This is the lid over a spraying drone's flight electronics. It must keep out spray and let satellite signals in.

Datum: x from the middle, y rearward, z up from the top of the frame rails, in mm.

- The rim follows these corners on each side: (70, -100), (80, -127), (118, -127), (164, -90), (164, 128), (116, 128), (90, 102). They come from the tray, the camera in front and the tank behind.
- It sits on 2 mm foam squeezed to 1.4, on tray and rails at z = 0. Behind, the foam lies on a 2 mm deck that reaches x = ±157.
- Four 4.8 x 19 tapping screws come from below at (±84, 62) and (±100, -82), with their heads at z = -2.5.
- Electronics stand up to z = 27. Ahead of y = -30 they reach only z = 18, and they end at y = -81. Two antennas, 28 across, reach z = 92 at (±133, 75).
- Sun, chemicals and daily hosing.
- 400 a year.

Antennas under the lid rule out metal, and sun calls for a weatherproof plastic, so it is injection moulded in ASA, 2.5 mm thick with 2° of draft.

The roof needn't be as high as the antennas everywhere. Two round domes, 40 mm across and 101 high, cover them with 6.5 mm above. The rest is lower: a ridge 85 high on each side, a hump of 65 in the middle and valleys of 50 between. Even a valley leaves 20 mm over the electronics for their leads. Ahead of y = -41 the valleys fall toward the front, to 43 at y = -81, but the electronics are lower there and keep 22 mm. The folds also make the thin roof stiffer than a flat one.

The rim stands at z = 1.4 on the squeezed foam, and steps up to 3.4 at the back, where the deck lies under it. Four bosses hang from the roof down to z = 2, on top of the deck. Their cored pilot holes take 14.5 mm of each screw.

CAD program (build123d, mm):

```python
"""Nose cover."""

import functools
import math
from build123d import *

CUT, COMMON = Mode.SUBTRACT, Mode.INTERSECT
Z = Vector(0, 0, 1)
SIDES = (1, -1)
PILOT = {4.2: 3.3, 4.8: 3.8}  # for tapping screws


def tan(angle):
    return math.tan(math.radians(angle))


WALL = 2.5
DRAFT = 2
ROOT_R = 0.6
NOSE_GAP = 1.4
DECK_T = 2
DECK_X = 157
NOSE_FRONT = [(70, -100), (80, -127), (118, -127), (164, -90)]
NOSE_REAR = [(164, 128), (116, 128), (90, 102)]
NOSE_BOSS_AT, NOSE_BOSS_D, NOSE_BOSS_TOP = (133, 75), 40, 101
NOSE_SCREWS = [(s * x, v) for s in SIDES for x, v in ((84, 62), (100, -82))]


def mirrored(half):
    """A whole outline from its half at +x."""
    return [*half, *[(-x, *rest) for x, *rest in reversed(half)]]


def outline(points, plane=Plane.XY):
    """A closed sketch through (u, v) corners; a third number rounds that corner."""
    if sum(a[0] * b[1] - a[1] * b[0] for a, b in zip(points, [*points[1:], points[0]])) < 0:
        points = points[::-1]
    face = Face(Wire.make_polygon([p[:2] for p in points]))
    for u, v, *radius in points:
        face = rounded(face, [(u, v)], radius[0]) if radius else face
    return plane * face


def rounded(face, corners, radius):
    for corner in corners:
        face = face.fillet_2d(radius, [face.vertices().sort_by_distance(corner)[0]])
    return face


def turned(points, place=Location(), mode=Mode.ADD):
    """A revolve of (radius, z) corners about the z axis of a place."""
    add(Solid.revolve(outline(points, Plane.XZ), 360, Axis.Z).moved(place), mode=mode)


def side_cut(a, b):
    """A facet through two (y, z) points, square to the side view."""
    return (0, *a), (0, *b), (1, *a)


def end_cut(a, b):
    """A facet through two (x, z) points, square to the front view."""
    return (a[0], 0, a[1]), (b[0], 0, b[1]), (a[0], 1, a[1])


def level(z):
    return side_cut((0, z), (1, z))


def faceted(inside, facets, inset=0, paired=()):
    """The convex body round a point, split off by facets of three points; paired facets stand on both sides."""
    solid = Solid.make_box(900, 900, 900, Plane(Vector(inside) - (450, 450, 450)))
    for facet in [*facets, *paired, *[[(-x, y, z) for x, y, z in f] for f in paired]]:
        a, b, c = map(Vector, facet)
        normal = (b - a).cross(c - a).normalized()
        normal *= -1 if normal.dot(Vector(inside) - a) > 0 else 1
        solid = solid.split(Plane(a - normal * inset, z_dir=normal), Keep.BOTTOM)
    return solid


def inset_outline(points, inset):
    """The corners of a polygon, moved in square to its sides."""
    line = [Vector(p[:2]) for p in points]
    hand = math.copysign(1, sum(a.cross(b).Z for a, b in zip(line, [*line[1:], line[0]])))
    normals = [Z.cross(b - a).normalized() * hand for a, b in zip(line, [*line[1:], line[0]])]
    return [tuple(p + (a + b) * inset / (1 + a.dot(b)))[:2] for p, a, b in zip(line, [normals[-1], *normals], normals)]


def drafted(points, z0, z1, inset=0, draft=DRAFT):
    """A wall on a polygon at height z0 that leans in toward z1; with an inset it starts 1 before z0, and with a negative one it grows there too."""
    start = z0 - math.copysign(1 if inset > 0 else inset, z1 - z0)
    rims = [Wire.make_polygon([(*p, z) for p in inset_outline(points, inset + (z - z0) / (z1 - z0) * abs(z1 - z0) * tan(draft))]) for z in (start, z1)]
    skirt = [Face(Wire.make_polygon([a @ 0, a @ 1, b @ 1, b @ 0])) for a, b in zip(rims[0].order_edges(), rims[1].order_edges())]
    return Solid(Shell([*skirt, *map(Face, rims)])).fix()


def shell(body, wall=WALL, rib=None):
    """The wall of a faceted body; rib gives a rib or boss for each side. The hollow corners, outside and in, have a radius of half the wall."""
    r = wall / 2
    add(body(-r).solid().offset_3d([], -r, kind=Kind.ARC))
    rooms = body(wall + r) - [rib(s, r) for s in SIDES] if rib else body(wall + r)
    add([room.offset_3d([], r, kind=Kind.ARC) for room in rooms.solids()], mode=CUT)


def rooted(part, boss):
    """Stands a boss on a part's wall, and rounds its root."""
    add(boss)
    fillet(part.edges(Select.NEW), ROOT_R)


def screw_bosses(cover, points, z0, body):
    """Bosses for 4.8 tapping screws, from z0 up into the roof, their pilot holes cored to its level."""
    for x, y in points:
        roof = max(p.Z for p, _ in body.find_intersection_points(Axis((x, y, 0), Z))) - WALL - 0.5
        rooted(cover, Solid.make_cone(4.3, 4.3 + 90 * tan(0.6), 90, Plane((x, y, z0))) & body)
        turned([(0, z0), (PILOT[4.8] / 2 + 0.1, z0), (PILOT[4.8] / 2 + 0.1 - (roof - z0) * tan(0.5), roof), (0, roof)], Pos(x, y), CUT)


@functools.cache
def nose_cover_body(inset=0):
    """Two ridges, two valleys and a hump between them, on the outline of the nose."""
    ridge_slope, middle_slope = side_cut((10, 85), (-127, 28)), side_cut((41, 65), (-102, 39))
    ridge = faceted((135, 50, 0), [level(85), ridge_slope, end_cut((147, 85), (162, 74)), ((121, 120, 85), (112, 8, 85), (66, -102, 39))], inset)
    with BuildPart() as body:
        add(faceted((0, 0, 0), [level(50), ridge_slope, middle_slope], inset))
        add(faceted((0, 0, 0), [level(65), ridge_slope, middle_slope], inset, [end_cut((45, 65), (74, 50))]))
        add([ridge, ridge.mirror(Plane.YZ)])
        add(drafted(mirrored([*NOSE_FRONT, *NOSE_REAR]), NOSE_GAP, 95, inset), mode=COMMON)
        for s in SIDES:
            r, top = NOSE_BOSS_D / 2 - inset, NOSE_BOSS_TOP - inset
            turned([(0, 70), (r + 0.6, 70), (r - 0.4, top, max(2 - inset, 0.8)), (0, top)], Pos(s * NOSE_BOSS_AT[0], NOSE_BOSS_AT[1]))
    return body.part


def deck_notch():
    """The cover's rear rim steps up over the deck."""
    return Solid.make_box(2 * DECK_X + 1, 100, DECK_T + NOSE_GAP, Plane((-DECK_X - 0.5, NOSE_REAR[-1][1] - 10, 0)))


with BuildPart() as cover:
    shell(nose_cover_body)
    add(deck_notch(), mode=CUT)
    screw_bosses(cover, NOSE_SCREWS, DECK_T, nose_cover_body(WALL / 2))

result = cover.part
```
